The last gear of a welding robot's torch axis turns the tool flange and is driven by an 18-tooth, module 0.8 pinion 42 mm off the axis, at a ratio near 4.8 and up to 26 N m. Measured forward from the inner end of the 26 mm long gear, a 50 mm seal runs at 1 to 5 mm, a 3.5 mm twin gear, which springs turn against this one with 3.5 N m, and its snap ring come next, and a crossed roller bearing with a 60 mm bore starts at 20 mm, clamped from the front by the flange's seven M3 screws on a 52.5 mm circle, 45° apart with one place left out. A still tube of 43.6 mm passes through the middle; 1,500 a year run in grease.

The pinion and centre distance fix 87 teeth: 0.8 × (87 + 18) / 2 = 42 mm. In one direction the take-up springs add their 3.5 N m to the 26, so at the peak the teeth carry 29,500 / 34.8 = 848 N. Over a 7.5 mm face that is about 320 MPa at the root, so I use 42CrMo4 with hardened teeth.

The blank is turned with a 44 mm bore, which clears the still tube. A 50 mm sleeve at the back carries the seal and the twin gear, with a groove for the snap ring. In front, a 66 mm shoulder and a ground 60 mm seat take the bearing.

The tooth roots lie at 67.6 mm diameter, above both shoulder and sleeve, so the hob runs out freely.

The front end stops short of the bearing's full width, so the seven M3 screws clamp the bearing's ring. Four pockets in the back face hold half of each take-up spring.

The part in CadQuery (millimetres):

```python
"""Ring gear. Its axis is z, with +z forward, and its inner end lies at z = 62."""

import math
import cadquery as cq

LEAD = 0.5  # lead-in of seats and spigots
TIGHT = 0.01
PITCH = {3: 0.5, 4: 0.7, 5: 0.8, 6: 1, 8: 1.25, 10: 1.5, 12: 1.75, 14: 2, 16: 2}


def circle(d, count, start=0.0):
    return [polar(d / 2, start + 360 * k / count) for k in range(count)]


def polar(r, angle):
    return r * math.cos(math.radians(angle)), r * math.sin(math.radians(angle))


BEARING6_X = 82
MODULE = 0.8
RING_TEETH = 87
BACKLASH = 0.02
SPLIT_X = 73.5
SPRING_R = 29.5
SPRING_D = 4
SPRING_FITTED = 10
SNAP_D = 48.8
SNAP_GROOVE = (68.35, 69.95)
FLANGE_BORE = 44
FLANGE_SCREWS = circle(52.5, 8)[1:]
CROSSED = (60, 90, 13)
SEAL_GEAR = (50, 58, 4)


def spun(points):
    """A profile of (radius, z) revolved about z."""
    return cq.Workplane("XZ").polyline(points).close().revolve(360, (0, 0, 0), (0, 1, 0))


def around(tool, count):
    """Copies of a tool, evenly spaced about z."""
    solid = tool.val()
    copies = [solid.rotate((0, 0, 0), (0, 0, 1), 360 * k / count) for k in range(count)]
    return cq.Workplane(obj=cq.Compound.makeCompound(copies))


def tapped(thread, depth):
    """A threaded hole down from the origin, with the drilled hole below it."""
    r = round(thread - PITCH[thread] + 0.01, 1) / 2
    deep = depth + 2 * PITCH[thread]
    tip = -deep - r * math.tan(math.radians(20))
    return spun([(0, tip), (r, -deep), (r, -depth), (thread / 2, -depth), (thread / 2, 0), (0, 0)])


def tooth_gap(teeth, low, high):
    """A gap of a 20 degree involute gear that has a tooth on x."""
    pitch, pressure = MODULE * teeth / 2, math.radians(20)
    base, root = pitch * math.cos(pressure), pitch - 1.25 * MODULE
    radii = [root + 2.4 * MODULE * k / 5 for k in range(6)]
    rolled = [math.acos(min(base / r, 1)) for r in radii]
    half = [90 / teeth + math.degrees(BACKLASH / 2 / pitch + math.tan(a) - a - math.tan(pressure) + pressure) for a in rolled]
    left, right = ([polar(r, 180 / teeth + s * h) for r, h in zip(radii, half)] for s in (-1, 1))
    return (
        cq.Workplane("XY", origin=(0, 0, low))
        .moveTo(*left[0])
        .spline(left[1:], includeCurrent=True)
        .lineTo(*right[-1])
        .spline(right[-2::-1], includeCurrent=True)
        .close()
        .extrude(high - low)
    )


def spring_pocket(depth, spare):
    """Each gear holds half of each spring, and bears on one of its ends; at the other the pocket is longer by spare."""
    return (
        cq.Workplane("XY", origin=(0, 0, SPLIT_X))
        .center(SPRING_R, spare / 2)
        .rect(2 * 2.8, SPRING_FITTED + spare)
        .extrude(depth)
        .edges("|Z")
        .fillet(0.8)
    )


seal_r = SEAL_GEAR[0] / 2
tip_r = MODULE * (RING_TEETH + 2) / 2
bearing_r = 66 / 2
crossed_r = (CROSSED[0] + TIGHT) / 2
bore_r = FLANGE_BORE / 2

# (radius, z) up the outside and back down the bore, with a lead-in on each edge that stands out
body = spun([
    (seal_r - LEAD, 62),
    (seal_r, 62 + LEAD),
    (seal_r, SPLIT_X),
    (tip_r - LEAD, SPLIT_X),
    (tip_r, SPLIT_X + LEAD),
    (tip_r, 81 - LEAD),
    (tip_r - LEAD, 81),
    (bearing_r, 81),
    (bearing_r, BEARING6_X - LEAD),
    (bearing_r - LEAD, BEARING6_X),
    (crossed_r, BEARING6_X),
    (crossed_r, 88 - LEAD),
    (crossed_r - LEAD, 88),
    (bore_r + LEAD, 88),
    (bore_r, 88 - LEAD),
    (bore_r, 62 + LEAD),
    (bore_r + LEAD, 62),
])

body = body.cut(around(tooth_gap(RING_TEETH, SPLIT_X - 1, 82), RING_TEETH))

snap_groove = (
    cq.Workplane("XY", origin=(0, 0, SNAP_GROOVE[0]))
    .circle((SEAL_GEAR[0] + 1) / 2)
    .circle(SNAP_D / 2)
    .extrude(SNAP_GROOVE[1] - SNAP_GROOVE[0])
)
body = body.cut(snap_groove)

screw_hole = tapped(3, 8)
for u, v in FLANGE_SCREWS:
    body = body.cut(screw_hole.translate((-u, -v, 88)))

body = body.cut(around(spring_pocket(SPRING_D / 2 + 0.1, 1.5), 4))

result = body
```
